Two of these hold up the small deck of a control rocker above a helicopter's gearbox. Each stands on a 12 mm plate and carries another 12 mm plate 402 mm higher and 65 mm further aft; both plates have an 8.5 mm hole for it and are parallel. In between, a turning belt pulley is in the way: its front face lies 25 mm aft of the foot's axis, and beside the struts its rim reaches 75 mm above the lower plate. The rocker pushes or pulls each one with up to 1.2 kN along the vertical, while a guide tube takes the side load. Forty a year, under a fairing with some damp.

A straight strut from foot to head would lean towards the pulley from the start. I keep the first 40 mm upright, lean the rod 12 degrees, and straighten it again for the last 40 mm. That clears the pulley's rim by 11 mm and brings both ends square to their plates.

It is a 16 mm round bar of 6061, bent cold at a radius of 80 mm, five times its diameter. Each end has an M8 thread, 16 mm deep, with 4 mm of metal round it, so no feet need welding.

The crank puts the bar up to 7.4 mm off the line between its ends. At 1.2 kN that gives 22 MPa of bending and 6 MPa of compression. Buckling would need about 13 kN over this length, so the bar is stiff enough.

CAD program (CadQuery, mm):

```python
"""Deck strut."""

import math
import cadquery as cq

DRIVE_Z = 1468  # input shaft, tail shaft and tail rotor
CASE_HALF = 58
DECK_T = 12
DECK_Z = DRIVE_Z + CASE_HALF + DECK_T
ROCKER_DECK_Z = 1940
THREAD_PITCH = {3: 0.5, 4: 0.7, 5: 0.8, 6: 1, 8: 1.25, 10: 1.5, 12: 1.75, 16: 2, 24: 3}


def sin(angle):
    return math.sin(math.radians(angle))


def cos(angle):
    return math.cos(math.radians(angle))


def drill_size(d, depth):
    """Diameter and depth of the drill that opens a hole."""
    return round(d - THREAD_PITCH[d] + 0.01, 1), depth + 2 * THREAD_PITCH[d]


def tapped_hole(hole_d, hole_depth):
    d, depth = drill_size(hole_d, hole_depth)
    section = [
        (0, 1),
        (hole_d / 2, 1),
        (hole_d / 2, -hole_depth),
        (d / 2, -hole_depth),
        (d / 2, -depth),
        (0, -depth - 0.3 * d),
    ]
    return cq.Workplane("XZ").polyline(section).close().revolve(360, (0, 0, 0), (0, 1, 0))


STRUT_D, STRUT_L, STRUT_END, STRUT_BEND, STRUT_LEAN = 16, ROCKER_DECK_Z - DECK_Z, 40, 80, 12
STRUT_SLOPE = (STRUT_L - 2 * STRUT_END - 2 * STRUT_BEND * sin(STRUT_LEAN)) / cos(STRUT_LEAN)
STRUT_CRANK = STRUT_SLOPE * sin(STRUT_LEAN) + 2 * STRUT_BEND * (1 - cos(STRUT_LEAN))


def bend_point(angle):
    """Point on the lower bend, as x and z."""
    return STRUT_BEND * (1 - cos(angle)), STRUT_END + STRUT_BEND * sin(angle)


def upper_bend_point(angle):
    """Point on the upper bend, as x and z."""
    x, z = bend_point(angle)
    return STRUT_CRANK - x, STRUT_L - z


path = (
    cq.Workplane("XZ")
    .moveTo(0, 0)
    .lineTo(0, STRUT_END)
    .threePointArc(bend_point(STRUT_LEAN / 2), bend_point(STRUT_LEAN))
    .lineTo(*upper_bend_point(STRUT_LEAN))
    .threePointArc(upper_bend_point(STRUT_LEAN / 2), upper_bend_point(0))
    .lineTo(STRUT_CRANK, STRUT_L)
)

hole = tapped_hole(8, 16)

result = (
    cq.Workplane("XY")
    .circle(STRUT_D / 2)
    .sweep(path)
    .cut(hole.rotate((0, 0, 0), (1, 0, 0), 180))
    .cut(hole.translate((STRUT_CRANK, 0, STRUT_L)))
)
```
